Below a manipulator's swivel hangs this member, which carries the gripper and the operator's handles. Measured down from the swivel shaft's 88 mm head, a round spigot 51.85 mm across enters it by 8 mm, a 114.3 mm square tool flange sits at 1,200 mm, and a flat handle yoke 64 mm high is centred at 961 mm on the front; a 12 mm bundle of air lines comes down through the shaft and leaves at 440 mm through a side face, by a threaded ring 31.7 mm across. It holds 120 kg, a 400 N sideways push at the handles' grips, 1,087 mm down, and 80 N m of twist, and 60 are built a year, all joints being permanent.

The air lines need a hollow member, and the yoke and threaded ring need flat faces to weld to. Square tube gives both. I take 57.15 mm S355 with a 2.5 mm wall; its nominal 52.15 mm inside fits round the shaft's spigot with 0.15 mm to spare on each side, which centres it for welding. Tube as bought doesn't hold that: its inside varies by a few tenths, and welded tube has a seam bead within. So the bead is ground off over the top 10 mm, and the spigots are turned to 0.3 mm under the inside width measured on each batch.

The push bends it most at the top: 400 N x 1.087 m = 435 N m on a section modulus of 9.1 cm³ gives about 48 MPa. The hanging weight adds only 2 MPa.

The line outlet is a 32 mm hole in one wall, 440 mm down. The bending there is 259 N m, and even with the hole's width missing the stress is about 46 MPa, so the wall needs no patch.

Sawing to 1,200 mm, drilling one hole in a jig and grinding off the seam bead at the top is all the work on it.

The model, in CadQuery:

```python
"""Drop tube."""

import cadquery as cq

THIN_WALL = 2.5
SOCKET_HOLE = 32
DROP_TUBE, DROP_L, DROP_HOLE = 57.15, 1200, -440


def rounded_bar(width, radius):
    return cq.Workplane("XY").rect(width, width).extrude(-DROP_L).edges("|Z").fillet(radius)


tube = rounded_bar(DROP_TUBE, 2 * THIN_WALL).cut(rounded_bar(DROP_TUBE - 2 * THIN_WALL, THIN_WALL))

socket_hole = (
    cq.Workplane("YZ", origin=(-DROP_TUBE / 2, 0, DROP_HOLE))
    .circle(SOCKET_HOLE / 2)
    .extrude(THIN_WALL)
)

result = tube.cut(socket_hole)
```
